Each robot has four round openings in its ball-shaped feet, and each needs a coloured cover that completes the ball. Behind some of them is a wheel screw, so the cover must come off by prising and go back on. That makes 80,000 a year.

Datum: the ball's centre, z outward through the opening. All in mm.

- Ball radius 36.3, cut flat at z 25.2, with a 48.4 bore.
- Two ledges inside, opposite each other on y: inner edge 18.73 from the axis, underside at z 16.35, 15 wide.
- A wheel turns behind the cover, its face at z 6. In the rear foot a swivelling fork, 33 across, turns about an axis through the centre at right angles to z and y.
- Knocks against furniture and children's hands; indoors.
- Colour without paint.

The visible part is simply the missing piece of the ball: a dome of 36.3 mm radius, 2 mm thick, moulded in coloured ABS. I make its edge 51 mm across, about 0.6 mm less in radius than the flat it sits on, so small errors between the two pieces show as an even step.

A ring under the dome enters the bore with 0.15 mm of play and centres the cap. Two hooks, 12 mm wide and 2 mm thick, catch under the ledges with 0.8 mm barbs. They are about 16 mm long, and passing the ledge bends them by 0.77 mm. The relief behind each barb leaves a neck 1.2 mm thick, which is strained most. The barbs' backs slope at 45 degrees so that a blade under the edge frees the cap. The hooks end at z 12.9, which leaves 6.9 mm to the wheel.

CAD program (FreeCAD, mm):

```python
"""Pod cap."""

import math
import FreeCAD as App
import Part
from FreeCAD import Vector

DRAFT = 0.6  # degrees, on ribs, bosses and wells
HOOK_T, BARB, NOTCH, HOOK_NOSE = 2.0, 0.8, 4.0, 3.3  # snap hooks
X, Y, Z = Vector(1, 0, 0), Vector(0, 1, 0), Vector(0, 0, 1)
SIDES = (1, -1)
POD_R = 36.3
POD_CAP = 25.2
POD_MOUTH, POD_HOOK_Y, POD_HOOK_W = 24.2, 19.5, 12
CAP_CATCH = 9  # from a cap's rim to its barbs


def turned(profile):
    """A solid of revolution through (radius, height) points."""
    points = [Vector(r, 0, h) for r, h in profile]
    face = Part.Face(Part.makePolygon(points + points[:1]))
    return face.revolve(Vector(0, 0, 0), Z, 360)


def slab(points, way):
    points = [Vector(*p) for p in points]
    return Part.Face(Part.makePolygon(points + points[:1])).extrude(way)


def hook_notch(width, reach):
    """The relief behind a barb, whose 45 degree back lets go when the cover is prised.
    A hook's origin is on its catch; +z runs to its root, and its barb faces +x."""
    corners = [(-BARB, 0), (0.1, -BARB - 0.1), (reach, -BARB - 0.1), (reach, NOTCH), (-BARB, NOTCH)]
    return slab([(x, -width / 2 - 1, z) for x, z in corners], Y * (width + 2))


def hook(length, width):
    lead_in = slab([(0.2, -width, -BARB), (-1.1, -width, -HOOK_NOSE - 0.1), (0.2, -width, -HOOK_NOSE - 0.1)], Y * (2 * width))
    # the drafted body has its nominal size at the nose and grows toward the root
    g = math.tan(math.radians(DRAFT)) * (length + HOOK_NOSE)
    body = Part.makeWedge(-HOOK_T, -HOOK_NOSE, -width / 2, -width / 2 - g, -HOOK_T - g,
                          0, length, width / 2, width / 2 + g, g)
    body.rotate(Vector(0, 0, 0), X, 90)  # the wedge tapers along y
    return body.cut(lead_in)


def cap_hook_places(rim, hook_y):
    return [App.Placement(Vector(0, s * hook_y, rim - CAP_CATCH), App.Rotation(Z, 90 * s)) for s in SIDES]


def cap_edge(r, rim):
    return math.sqrt(r * r - (rim + 0.65) ** 2)


def cap(r, rim, mouth, hook_y, width):
    """An orange cap about its ball's centre: a dome with a spigot and two hooks."""
    shell = Part.makeSphere(r).cut(Part.makeSphere(r - 2))
    dome = shell.common(Part.makeCylinder(cap_edge(r, rim), r, Z * (rim + 0.1)))
    inside = Part.makeSphere(r - 1)
    spigot = turned([(mouth - 1.5, rim - 1.5), (mouth - 0.5, rim - 1.5), (mouth - 0.15, rim - 1), (mouth - 0.13, r), (mouth - 1.7, r)])
    dome = dome.fuse(spigot.common(inside))
    for place in cap_hook_places(rim, hook_y):
        snap = hook(20, width).cut(hook_notch(width, 2)).transformed(place.toMatrix())
        dome = dome.fuse(snap.common(inside))
    return dome.removeSplitter()


POD_CAP_SIZES = (POD_R, POD_CAP, POD_MOUTH, POD_HOOK_Y, POD_HOOK_W)

result = cap(*POD_CAP_SIZES)
Part.show(result)
```
